- Bearing between a steel hook and the steel plate from which it hangs. The hook carries a truck's forks and shifts 50 mm each way along the plate.
- Datum: the plate's top back edge. The plate is 25 mm thick, dressed and bare.
- The hook is 120 mm wide. It leaves 4 mm above the plate's top, and 4 mm behind the plate's back down to 12 mm below the edge.
- Toward the front, the hook's seat ends 15 mm from the datum.
- The hook has M5 threads at 40 mm to each side, 7.5 mm forward, and a 5 mm grease channel in the middle, 5 mm forward.
- Loads on each hook: 9 kN down and 21 kN forward against the plate's back, at 50 mm/s.
- Has to be renewable.
- Two per truck, 500 a year.

The forward pull governs. It presses on a strip 12 mm high and 120 mm wide: 21,000 / 1,440 = 14.6 MPa. With slow sliding on bare steel and grease at hand, phosphor bronze suits this.

One L-shaped piece covers both faces, so neither leg can creep out by itself. It is sawn from flat bar and its step is milled. The top leg is 4 mm thick and the lip 3.9 mm, which leaves 0.1 mm of play at the plate's back. The top leg sees about 6 MPa once its holes are taken off.

Two countersunk M5 screws hold it from below. Their seats are cut deeper than standard, so the heads lie 0.7 mm under the sliding face and the bronze can wear that far before steel touches steel.

A 6 mm hole in the middle lines up with the hook's grease channel. When worn, the liner is unscrewed and replaced; hook and plate stay.

CAD program (build123d, mm):

```python
"""Hook liner. It slides, greased, on the top edge and the back of the tilt plate, which are dressed and left bare.

Drawn in its place on the truck: x runs along the plate from the liner's middle, y forward, z up from the floor.
The datum, the plate's top back edge, lies at y = 1298, z = 545.
"""

from build123d import *

FORK_FACE_RETRACTED = 1321
REACH_OUT = 70
FORK_FACE = FORK_FACE_RETRACTED + REACH_OUT
FORK_T = 40
FRAME_Y = (FORK_FACE - FORK_T - 25, FORK_FACE - FORK_T)
TILT_Y = (1298, 1323)
TILT_Z = (243, 545)
TOP_HOOK_HALF = 60
HOOK_BEVELS = (13, 17)
LINER_T = 4
LINER_LIP = 12
LINER_SCREWS = (-40, 40)
ADD, CUT = Mode.ADD, Mode.SUBTRACT
WAY = {"x": Vector(1, 0, 0), "y": Vector(0, 1, 0), "z": Vector(0, 0, 1)}
CLEARANCE = {3: 3.4, 4: 4.5, 5: 5.5, 6: 6.6, 8: 9, 10: 11, 12: 13.5, 16: 17.5}


def plane(axis, at):
    """The sketch plane across an axis: (y, z) across x, (x, z) across y, (x, y) across z."""
    return {"x": Plane.YZ.offset(at), "y": Plane.XZ.offset(-at), "z": Plane.XY.offset(at)}[axis]


def spot(axis, at, place):
    return plane(axis, at).from_local_coords(tuple(place))


def profile(corners):
    """A sketch through corners (u, v) or (u, v, radius)."""
    with BuildSketch() as sketch:
        Polygon(*[c[:2] for c in corners], align=None)
        for u, v, *radius in corners:
            if radius and radius[0]:
                fillet(sketch.vertices().sort_by_distance((u, v, 0))[0], radius[0])
    return sketch.sketch


def pad(axis, span, corners, mode=ADD):
    """Extrudes an outline along an axis, over a span."""
    return extrude(plane(axis, span[0]) * profile(corners), span[1] - span[0], dir=WAY[axis], mode=mode)


def bosses(axis, span, diameter, places=((0, 0),), mode=ADD):
    add([Solid.make_cylinder(diameter / 2, abs(span[1] - span[0]), Plane(spot(axis, min(span), p), z_dir=WAY[axis])) for p in places], mode=mode)


def holes(axis, span, diameter, places=((0, 0),)):
    bosses(axis, span, diameter, places, CUT)


def countersinks(axis, face, way, size, places):
    """Seats for ISO 10642 heads; way is +1 or -1, into the metal."""
    add([Solid.make_cone(1.12 * size, size / 2, 0.62 * size, Plane(spot(axis, face, p), z_dir=WAY[axis] * way)) for p in places], mode=CUT)


LINER_MIDDLE, LINER_SINK, GREASE_Y = TILT_Y[0] + 7.5, 0.7, TILT_Y[0] + 5

with BuildPart() as p:
    back, face, edge, screws = TILT_Y[0], FRAME_Y[0] - HOOK_BEVELS[0], TILT_Z[1], [(u, LINER_MIDDLE) for u in LINER_SCREWS]
    pad("x", (-TOP_HOOK_HALF, TOP_HOOK_HALF), [(face, edge), (face, edge + LINER_T), (back - LINER_T, edge + LINER_T), (back - LINER_T, edge - LINER_LIP), (back - 0.1, edge - LINER_LIP), (back - 0.1, edge)])
    holes("z", (edge, edge + LINER_T), CLEARANCE[5], screws)
    countersinks("z", edge, 1, 5 + LINER_SINK / 1.12, screws)      # the heads lie under its face
    holes("z", (edge, edge + LINER_T), 6, [(0, GREASE_Y)])

result = p.part
```
